- Carries one end of both stick pins on an excavator quick coupler.
- Datum: centre of the tool's flange; x along it, y up.
- Stick pins: 65 mm, at (-55, 405) and (280, 405). The stick needs 258 mm between the two cheeks.
- Outside each bore sits a pin collar 95.25 mm across.
- The coupler's side plate lies against the cheek's inner face. It spans x = -326 to 251, and its top edge varies between y = 332 and 394.
- The tool's bracket lies in the same plane below, with 68 mm rounds about (-180, 195) and (180, 195) and a hollow between them down to y = 240. It swings about the second point when tools are changed.
- A 29.7 mm safety pin passes through the side plate at (-293, 352), close behind the cheek. Its 44.45 mm knob rests against the outer face of one cheek.
- The coupler's 30 mm lock pin ends 5 mm outside the side plate's outer face, at (105, 302), below the cheek. Its circlip reaches 19 mm from the pin's centre.
- Load: about 180 kN at either pin, from prying.
- Mud and knocks.
- 300 a year.

Prying puts about 180 kN on one bore. In 25.4 mm plate the pin bears at 109 MPa, so S355 is enough. The side plate is of wear steel of 450 HB, so the joint is warmed to 150 °C for welding, or the seam may crack. The shape is cut by plasma.

The bores can't sit in the side plate itself, because the stick has to fit between the cheeks above it. So the cheek overlaps the side plate's outer face and rises past it to the pins. It runs back to x = -308, far behind the rear pin, which gives a long seam to carry the prying moment.

At least 29 mm of steel stays round each bore, and the collar has a ledge all round for its weld. The lower edge is wavy: it stays about 30 mm or more above the bracket, so the bracket can swing on and off. Near x = 105 it rises to pass 23 mm from the lock pin's centre. The seam needs a gap of about 40 mm there, because a fillet weld of 6 mm throat would reach under the circlip. The notch at the back clears the safety pin by 4.5 mm. The same fillet has a leg of 8.5 mm and would run into that pin's hole, so the seam also needs a gap of about 60 mm round the notch's corner.

Both bores are finished in line after welding, so the long pins pass through two cheeks without binding. They have 1 mm lead-ins on the face where the pins enter.

CAD program (build123d, mm):

```python
"""Coupler cheek."""

import math
from build123d import *

T25 = 25.4
LEAD_IN = 1  # chamfer of bores
BRACKET_PIN = 65
STICK_PINS = ((-55, 405), (280, 405))
COUPLER_CHEEK = ((-308, 324), (-236, 318, 150), (-120, 292, 300), (10, 268, 60), (106, 330, 60), (185, 334, 60), (239, 306, 20), (330, 358, 40),
                 (356, 440, 60), (290, 508, 70), (110, 452, 330), (-62, 496, 90), (-272, 414, 15), (-274, 336, 16))


def turn(point, angle):
    c, s = math.cos(math.radians(angle)), math.sin(math.radians(angle))
    return point[0] * c - point[1] * s, point[0] * s + point[1] * c


def step(origin, angle, along, across=0):
    x, y = turn((along, across), angle)
    return origin[0] + x, origin[1] + y


def bearing_of(a, b):
    return math.degrees(math.atan2(b[1] - a[1], b[0] - a[0]))


def belt(*rounds):
    """The face inside a belt laid anticlockwise round circles (x, y, r): r < 0 is a hollow, and no r a sharp corner."""
    rounds = [(*c, 0)[:3] for c in rounds]
    following = rounds[1:] + rounds[:1]
    normals = [bearing_of(a, b) - math.degrees(math.acos((a[2] - b[2]) / math.dist(a[:2], b[:2]))) for a, b in zip(rounds, following)]
    edges = []
    for a, b, before, after in zip(rounds, following, normals[-1:] + normals, normals):
        if a[2]:
            sweep = (after - before) % 360 - 360 * (a[2] < 0)
            edges.append(Edge.make_three_point_arc(*(step(a, before + sweep * k / 2, a[2]) for k in range(3))))
        edges.append(Edge.make_line(step(a, after, a[2]), step(b, after, b[2])))
    return Face(Wire(edges))


def outline(*corners):
    """The face of an anticlockwise polygon whose corners (x, y, r) are rounded."""
    rounds = []
    for a, b, c in zip(corners[-1:] + corners, corners, corners[1:] + corners[:1]):
        bend = (bearing_of(b, c) - bearing_of(a, b) + 180) % 360 - 180
        r = math.copysign((*b, 0)[2], bend)
        rounds.append((*step(b, bearing_of(a, b), -r * math.tan(math.radians(bend / 2)), r), r))
    return belt(*rounds)


with BuildPart() as cheek:
    extrude(outline(*COUPLER_CHEEK), T25)
    with Locations(*[(*pin, T25) for pin in STICK_PINS]):
        CounterSinkHole(BRACKET_PIN / 2, BRACKET_PIN / 2 + LEAD_IN, counter_sink_angle=90)

result = cheek.part
```
